- Needed: 160 a year, for steel car pallets in a damp garage.
- Job: carry the lengthwise seam between two 4 mm deck sheets in the pallet's last bay.
- The bay runs from the face of a cross rib to the inner face of the end rail, 445 mm further on. Both are steel.
- The sheets meet over the part's middle with a 1 mm gap. Each has a row of 10 mm holes, 25 mm from the seam, through which it is welded down.
- The neighbouring ribs are 80 mm deep under the sheets. The part must not hang lower, as a robot passes beneath.
- Load: a car tyre rolling over, 7.7 kN.

Two rows of weld holes decide the width. Their outer edges lie 25 + 5 = 30 mm from the seam. An 80 mm wide tube with R5 corners is flat to 35 mm, so every weld lands on flat steel with 5 mm to spare. A 40 mm tube would miss both rows.

The height is also 80 mm, level with the ribs. With the tyre in mid-span and the ends taken as free, the moment is 7.7 kN x 445 mm / 4 = 0.86 kN m. In an 80 x 80 x 3 tube that gives about 40 MPa, low for S355, so the 3 mm wall is enough.

The piece is stock tube, sawn square to 445 mm, welded between rib and rail and painted with the pallet. It needs no holes.

The part in build123d (millimetres):

```python
"""End seam stringer."""

import math
from build123d import *

PALLET_L = 5300
PALLET_W = 2200
PALLET_CUT = 220
RAIL = (70, 90, 4, 6)  # tube: width, height, wall, corner radius
RAMP_TUBE = (70, 90, 5, 6)  # a thicker wall for the guide strip's screws
CROWN_Y, RAMP_Y, HUMP = 1020, 1500, 90
RAMP_ANGLE = math.degrees(math.atan2(HUMP, RAMP_Y - CROWN_Y))
RAMP_L = math.hypot(HUMP, RAMP_Y - CROWN_Y)
RAIL_X = (PALLET_W - RAIL[0]) / 2
RAIL_IN = PALLET_W / 2 - RAIL[0]
MITRE = 22.5
MITRE_BACK = RAIL[0] / 2 * math.tan(math.radians(MITRE))
TAIL_END, END_RAIL_X = PALLET_L / 2 - PALLET_CUT - MITRE_BACK, PALLET_W / 2 - PALLET_CUT - MITRE_BACK
LEG_Y = 2120
POST = (100, 100, 5, 8)
POST_L = 160
RIB, SEAM_TUBE, RIB_BEVEL, RIB_REACH = (40, 80, 3, 5), (80, 80, 3, 5), 55, 1090
LIFT_BEAM = (80, 80, 5, 8)
WHEEL_STOP = (40, 30, 3, 5)
WHEEL_STOP_L = 500
LENGTH = 3650
COVER_T = 2
MODULE_Y = 1300
LIFT_Y = 850
STRINGER_L = (LIFT_Y - LIFT_BEAM[0] / 2 - 1.5 * RIB[0]) / 2
RIB_PITCH = STRINGER_L + RIB[0]
RIB_YS = [LIFT_Y + (LIFT_BEAM[0] - RIB[0]) / 2 + k * RIB_PITCH for k in (1, 2, 3)]  # the last joins the legs
BEAM, LIGHT, NOSE_TUBE = (60, 200, 5, 8), (60, 40, 3, 5), (60, 40, 5, 7.5)
BEAM_X = 745
BEAM_IN = BEAM_X - BEAM[0] / 2
MODULE_BAY, LIFT_BAY = 470, 310
CROSS_YS = (LIFT_Y - (LIFT_BAY + BEAM[0]) / 2, MODULE_Y - (MODULE_BAY + BEAM[0]) / 2, MODULE_Y + (MODULE_BAY + BEAM[0]) / 2)
BEAM_END = CROSS_YS[2] + BEAM[0] / 2
BEARER_Y = 100
BRACE_RUN = CROSS_YS[0] + BEAM[0] / 2 - BEARER_Y - LIGHT[0] / 2
NOSE_RAIL_L = 1460
NOSE_RAIL_Y = LENGTH / 2 - COVER_T - LIGHT[0] / 2
NOSE_ARM_FROM = CROSS_YS[2] - BEAM[0] / 2
HATCH_RIB = (60, 40, 3, 4)
HATCH_RIB_PLAY = 5


def face_at(origin, normal, x_dir=None):
    return Plane(origin, x_dir=x_dir, z_dir=normal)


def tube_section(section, plane):
    w, h, wall, r = section
    with BuildSketch(plane) as sketch:
        RectangleRounded(w, h, r)
        RectangleRounded(w - 2 * wall, h - 2 * wall, r - wall, mode=Mode.SUBTRACT)
    return sketch.sketch


def sawn_tube(section, length, start=(0, 0), end=(0, 0)):
    """Hollow section along X about the origin; start and end are (mitre, bevel)."""
    over = max(section[:2])
    extrude(tube_section(section, Plane.YZ), amount=length / 2 + over, both=True)
    for way, (mitre, bevel) in ((-1, start), (1, end)):
        normal = Vector(1, -math.tan(math.radians(mitre)), -math.tan(math.radians(bevel))) * way
        split(bisect_by=face_at((way * length / 2, 0, 0), normal), keep=Keep.BOTTOM)


HALF_RAMP, END_STRINGER_L = RAMP_ANGLE / 2, PALLET_L / 2 - RAIL[0] - RIB_YS[2] - RIB[0] / 2
TUBES = {  # section, length on the centre line, (mitre, bevel) at each end
    "crown rail": (RAIL, 2 * CROWN_Y, (0, -HALF_RAMP), (0, HALF_RAMP)),
    "ramp rail": (RAMP_TUBE, RAMP_L, (0, -HALF_RAMP), (0, -HALF_RAMP)),
    "side rail": (RAIL, LEG_Y - POST[0] / 2 - RAMP_Y, (0, HALF_RAMP), (0, 0)),
    "tail rail": (RAIL, TAIL_END - LEG_Y - POST[0] / 2, (0, 0), (-MITRE, 0)),
    "corner rail": (RAIL, (RAIL_X - END_RAIL_X) * math.sqrt(2), (MITRE, 0), (-MITRE, 0)),
    "end rail": (RAIL, 2 * END_RAIL_X, (MITRE, 0), (-MITRE, 0)),
    "leg post": (POST, POST_L),
    "pallet rib": (RIB, 2 * RAIL_IN),
    "leg rib": (RIB, PALLET_W - 2 * POST[0]),
    "stringer": (RIB, STRINGER_L),
    "end stringer": (RIB, END_STRINGER_L),
    "seam stringer": (SEAM_TUBE, STRINGER_L),
    "end seam stringer": (SEAM_TUBE, END_STRINGER_L),
    "middle rib": (RIB, 2 * RIB_REACH - RIB[1] * math.tan(math.radians(RIB_BEVEL)), (0, -RIB_BEVEL), (0, RIB_BEVEL)),
    "lifting beam": (LIFT_BEAM, 2 * RIB_REACH - LIFT_BEAM[1] * math.tan(math.radians(RIB_BEVEL)), (0, -RIB_BEVEL), (0, RIB_BEVEL)),
    "wheel stop": (WHEEL_STOP, WHEEL_STOP_L),
    "main beam": (BEAM, 2 * BEAM_END),
    "cross member": (BEAM, 2 * BEAM_IN),
    "bearer": (LIGHT, 2 * BEAM_X),
    "brace": (LIGHT, BRACE_RUN * math.sqrt(2), (-45, 0), (-45, 0)),
    "nose arm": (LIGHT, NOSE_RAIL_Y - LIGHT[0] / 2 - NOSE_ARM_FROM),
    "nose rail": (NOSE_TUBE, NOSE_RAIL_L),
    "hatch rib": (HATCH_RIB, 2 * (BEAM_IN - HATCH_RIB_PLAY)),
}
name = "end seam stringer"

with BuildPart() as tube:
    sawn_tube(*TUBES[name])

result = tube.part
```
